A pneumatic vacuum valve has a 9.92 mm stainless stem that slides 17.9 mm per stroke, for 100,000 cycles. Design the bushing that guides it, 400 a year.

It sits in a 14 mm hole through a 6 mm thick steel cap. Take the cap's outer face as datum. Inward, a bellows with a 15 mm bore surrounds the stem from the cap onward, and a disc on the stem comes within 26 mm of the datum. Outward, the air cylinder's foot lies at 2.5 mm. It has a recess 18 mm across and 2.6 mm deep, and your part must centre the cylinder there.

The bellows holds air, which has to pass your bushing at every stroke and escape into the gap between cap and cylinder.

A link loads the stem sideways with up to 220 N. When the valve is shut, this acts 69.5 mm inward of the datum. The bushing is on the air side, and is baked at 150 °C.

The side load acts well ahead of the cap, so the guide should be as long as the room allows. The bore is 29 mm long, and its inner end stops 1.5 mm short of the stem's disc. Phosphor bronze runs on a stainless stem without seizing, and every surface but one groove can be turned.

The middle 6 mm is 14.045 mm across, a press fit in the cap. Pressing may close the 10 mm bore by up to 0.04 mm, which still leaves 0.04 mm of play on the stem. Further in, the outside drops to 13 mm, so it stands 1 mm clear of the bellows.

The head is 17.96 mm across and 4.5 mm long. It bridges the 2.5 mm gap and enters the cylinder's recess by 2 mm, so one part lines up both stem and cylinder.

A 2.5 mm wide groove runs along the outside, through the head and the pressed length, and opens beyond the cap. Without it the bellows could breathe only through the stem's play. It leaves 1 mm of bronze over the bore.

The model, in CadQuery:

```python
"""Guide bushing."""

import cadquery as cq

EDGE = 0.3
PLAY = 0.04
CAP_T = 6
BUSH_D, BUSH_L, BUSH_HEAD, BUSH_HEAD_T, BUSH_TIGHT = 14, 24.5, 18, 4.5, 0.045
BREATHER_W, BREATHER_R = 2.5, 6                           # groove along the bushing, through which the bellows breathes
STEM_D = 10


def disc(d, z0, z1):
    """A round boss from z0 to z1."""
    return cq.Workplane("XY", origin=(0, 0, z0)).circle(d / 2).extrude(z1 - z0)


head = disc(BUSH_HEAD - PLAY, 0, BUSH_HEAD_T).faces(">Z").edges().chamfer(EDGE)
seat = disc(BUSH_D + BUSH_TIGHT, -CAP_T, 0).faces("<Z").edges().chamfer(EDGE)
shank = disc(BUSH_D - 1, -BUSH_L, -CAP_T)

breather = (
    cq.Workplane("YZ", origin=(BREATHER_R, 0, 0))
    .slot2D(2 * (CAP_T + BREATHER_W) + BREATHER_W, BREATHER_W, 90)
    .extrude(BUSH_HEAD)
)

result = (
    head.union(seat).union(shank)
    .faces(">Z").workplane(origin=(0, 0, 0)).hole(STEM_D)
    .faces("<Z or >Z").edges(cq.selectors.RadiusNthSelector(0)).chamfer(EDGE)
    .cut(breather)
)
```
